The floor of a wheeled robot's base. Datum: its centre, x to the robot's left, y backward.

- Underside 76 mm above the floor; within a 495 mm circle.
- M10 castor stems at (±130, ±156); one carries up to 210 N, 15 mm off its stem.
- M6 screws into posts at (±105, ±105).
- Wheel guides' 9 mm spigots, located closely, at (±147, ±46).
- Moving vertically through it: 140 × 45 mm wheels at x = ±190, 64 × 14 mm brakes outboard, 26 × 48 mm carriers at x = ±147, motor leads at x = ±108. A 76 mm clamp under each carrier must strike the plate.
- M4 threads: (±70.5, 95 and 165), (±70, −98 and −158).
- M3 threads: (32.5, −212), (51.5, −200), (−51.5, −212), (−32.5, −200).
- Floor sensors at radius 226, 26° either side of front: 12 mm view, M3 threads 15 mm to each side.
- 16 mm grommet at (0, −200).
- Indoors, lifted by hand; 100 a year.

One flat sheet can take every interface, so I cut it by laser from 4 mm S235 and then drill, ream and tap it. The castor load decides the thickness: 210 N acts up to 72 mm from the nearest post, and over a strip only 60 mm wide that gives 210 × 72 / 160 = 95 MPa, against a yield of 235. Four millimetres also leave enough thread for M3 and M4.

The plate is 480 mm across. Wheel, brake, carrier and lead share one stepped opening on each side, with 3 to 6 mm of room round the moving pieces and 3 mm corner radii. Outside the brake a rim about 7 mm wide remains, which keeps the plate's edge closed. The carrier's opening is 54 mm long, so the 76 mm clamp laps the plate by 11 mm at each end and stops there.

The guides' holes are reamed, because they set the wheels' alignment; the castors' and posts' holes have clearance. The underside's edges get a 0.4 mm chamfer for the hands that lift the robot, and paint protects the steel.

The model, in CadQuery:

```python
"""Chassis plate."""

import math
import cadquery as cq

POCKET_TURN = 26
WHEEL_D = 140
WHEEL_W = 45
TRACK = 380
BRAKE_D, BRAKE_H = 64, 14  # the cover of its spring-applied brake
CASTOR_X = 130
CASTOR_Y = 156
PLATE_T = 4
PLATE_D = 480
EDGE_BREAK = 0.4  # on the chassis plate's underside, where a hand lifts the robot
PILOT_D = 9
CARRIER_X = 147
CARRIER_T = 26
GUIDE_Y = 46
BATTERY_SIZE = (180, 110, 75)
BATTERY_Y = 130
TRAY_T = 1.5
STRAP_W = 100
DRIVER_Y = -128
CLIFF_R = 226
PLUNGER_X = 42
GUIDE_FRONT = -222
GUIDE_L = 28


def corners(x, y):
    return [(a * x, b * y) for a in (-1, 1) for b in (-1, 1)]


POSTS, GUIDE_POSTS = corners(105, 105), corners(CARRIER_X, GUIDE_Y)
STRAP_Y = BATTERY_SIZE[1] / 2 + TRAY_T + 14
STRAP_SCREWS = corners(STRAP_W / 2 - 15, STRAP_Y)
DRIVER_SCREWS = corners(70, 30)
GUIDE_SCREWS = [(-9.5, 10), (9.5, GUIDE_L - 6)]
CLIFF_SCREWS = [(-15, 0), (15, 0)]
LEAD_HOLE_Y, LEAD_HOLE_D = GUIDE_FRONT + 22, 16  # for the bump switches' leads


def shifted(points, x, y):
    return [(a + x, b + y) for a, b in points]


def turned(points, turn):
    c, s = math.cos(math.radians(turn)), math.sin(math.radians(turn))
    return [(c * x - s * y, s * x + c * y) for x, y in points]


def at_pockets(points, r):
    """The points at that radius, in the direction of each sensor pocket."""
    return [p for turn in (-POCKET_TURN, POCKET_TURN) for p in turned(shifted(points, 0, -r), turn)]


# diameter, points
PLATE_HOLES = [
    (6.6, POSTS),
    (PILOT_D, GUIDE_POSTS),
    (10.5, corners(CASTOR_X, CASTOR_Y)),
    (12, at_pockets([(0, 0)], CLIFF_R)),
    (4, shifted(turned(STRAP_SCREWS, 90), 0, BATTERY_Y) + shifted(DRIVER_SCREWS, 0, DRIVER_Y)),
    (3, [p for x in (-PLUNGER_X, PLUNGER_X) for p in shifted(GUIDE_SCREWS, x, GUIDE_FRONT)] + at_pockets(CLIFF_SCREWS, CLIFF_R)),
]

wells = cq.Workplane("XY")
for x, wide, long in ((TRACK / 2, WHEEL_W + 10, WHEEL_D + 12), ((TRACK + WHEEL_W + BRAKE_H) / 2, BRAKE_H + 8, BRAKE_D + 8),
                      (CARRIER_X + 3, CARRIER_T + 12, 54), (CARRIER_X - 30, 40, 26)):
    wells = wells.pushPoints([(-x, 0), (x, 0)]).rect(wide, long).extrude(PLATE_T)
wells = wells.edges("|Z").fillet(3)

plate = (
    cq.Workplane("XY")
    .circle(PLATE_D / 2)
    .moveTo(0, LEAD_HOLE_Y)
    .circle(LEAD_HOLE_D / 2)
    .extrude(PLATE_T)
    .cut(wells)
    .faces("<Z")
    .edges()
    .chamfer(EDGE_BREAK)
)

for d, points in PLATE_HOLES:
    plate = plate.cut(cq.Workplane("XY").pushPoints(points).circle(d / 2).extrude(PLATE_T))

result = plate
```
